Two folding propeller blades have to be carried on a drone motor that turns at up to 6,500 rpm and gives 3 N m at peak. The motor's top face has an 8 mm shaft end standing 4 mm proud and four M3 threads at 5.5 and 9.5 mm either side of the axis; each 43 g blade, with its centre of mass 120 mm from the shaft, swings by hand on a 10 mm bore, 22 mm out, through an eye 12 mm thick with 1 mm of washer below, bored 12 mm, and 1 mm above, and sweeps across the middle as it folds. A 3 mm plate with two 8 mm reamed holes closes the top, held by an M4 screw over each pivot. Make it for spray and rain, 6,000 a year.

Blade pull decides this part: 0.043 kg × 0.12 m × (681 rad/s)² = 2,400 N on each pivot. It acts 7 mm above the base, so a 10 mm post standing alone sees 2,400 × 7 / 96 mm³ = 175 MPa. Die-cast aluminium yields at about 160 MPa. I mill the hub from 7075-T6 bar, base and posts in one piece, and anodise it.

The posts are 14 mm high for eye and washers, with a 1 mm fillet at the foot. The M4 thread is kept in the upper part, so the foot stays solid. Each post ends in an 8 mm pilot, 2.8 mm high. It locates the 3 mm plate but stays below its top, so the screw clamps the plate on the post's shoulder and the plate takes part of the pull.

The base is 6 mm thick. The motor screws' heads sink 3 mm into it, because a folding blade passes only 1 mm above.

The model, in build123d:

```python
"""Hub."""

import math
from build123d import *

M3_CLEAR = 3.4
SHAFT_D = 8
BLADE_R = 22
HUB_BASE = 6
HUB_H = 20
HUB_WAIST = (11, 14)
HUB_WING = 11
HUB_SCREWS, HUB_SINK = [(sx * 5.5, sy * 9.5) for sx in (1, -1) for sy in (1, -1)], (6, 3)
POST_D = 10
POST_ROUND = 1
POST_TAP = 9.5
PILOT_D, PILOT_H, POST_PLAY = 8, 2.8, 0.06  # each post ends in a reamed hole of the plate, which ties it to the other
ADD = Mode.ADD
CUT = Mode.SUBTRACT
X = Vector(1, 0, 0)
Z = Vector(0, 0, 1)
BOTH = (1, -1)


def tan(angle):
    return math.tan(math.radians(angle))


def level(z, x=0, y=0):
    return Plane((x, y, z), X, Z)


def outline(points, plane=Plane.XY, r=0):
    with BuildSketch(plane) as sketch:
        with BuildLine():
            Polyline(*points, close=True)
        make_face()
        if r:
            fillet(sketch.vertices(), r)
    return sketch.sketch


def turned(profile, *planes, mode=ADD):
    """Revolves a profile of (radius, height) about the normal of each plane."""
    with BuildPart() as one:
        revolve(outline(profile, Plane.XZ), Axis.Z)
    return add([plane * one.part.solid() for plane in planes or [Plane.XY]], mode=mode)


def peg(d, heights, *planes, draft=0, mode=ADD):
    """A round boss on each plane, one way or both."""
    steps = sorted((0, *heights)) if isinstance(heights, tuple) else sorted((0, heights))
    steps = steps if draft else [steps[0], steps[-1]]
    return turned([(0, steps[0]), *((d / 2 - abs(h) * tan(draft), h) for h in steps), (0, steps[-1])], *planes, mode=mode)


def hole(d, heights, *planes, draft=0):
    """A round hole from each plane; with draft it widens as it goes."""
    return peg(d, heights, *planes, draft=-draft, mode=CUT)


def drilled(d, depth, *planes, mode=CUT):
    """A drilled hole under each plane, with the drill's point."""
    return turned([(0, 0), (d / 2, 0), (d / 2, -depth), (0, -depth - d / 2 / tan(59))], *planes, mode=mode)


def whole(quarter):
    half = quarter + [(-x, y) for x, y in reversed(quarter)]
    return half + [(x, -y) for x, y in reversed(half)]


def hub_plan():
    with BuildSketch() as plan:
        Polygon(*whole([(BLADE_R + HUB_WING, HUB_WING - 1), HUB_WAIST]), align=None)
        fillet(plan.vertices(), HUB_WING - 1)
    return plan.sketch


pivots = [level(HUB_H, s * BLADE_R) for s in BOTH]
tops = [p.offset(PILOT_H) for p in pivots]
with BuildPart() as hub:
    extrude(hub_plan(), HUB_BASE)
    peg(POST_D - POST_PLAY, HUB_BASE - HUB_H, *pivots)
    fillet([edge for wire in hub.faces().filter_by(Plane.XY).sort_by(Axis.Z)[1].inner_wires() for edge in wire.edges()], POST_ROUND)
    peg(PILOT_D - POST_PLAY, PILOT_H, *pivots)
    hole(SHAFT_D + 0.1, HUB_BASE)
    hole(M3_CLEAR, HUB_BASE, *(level(0, *p) for p in HUB_SCREWS))
    hole(HUB_SINK[0], -HUB_SINK[1], *(level(HUB_BASE, *p) for p in HUB_SCREWS))
    drilled(3.3, POST_TAP + 1.5, *tops)
    hole(4, -POST_TAP, *tops)

result = hub.part
```
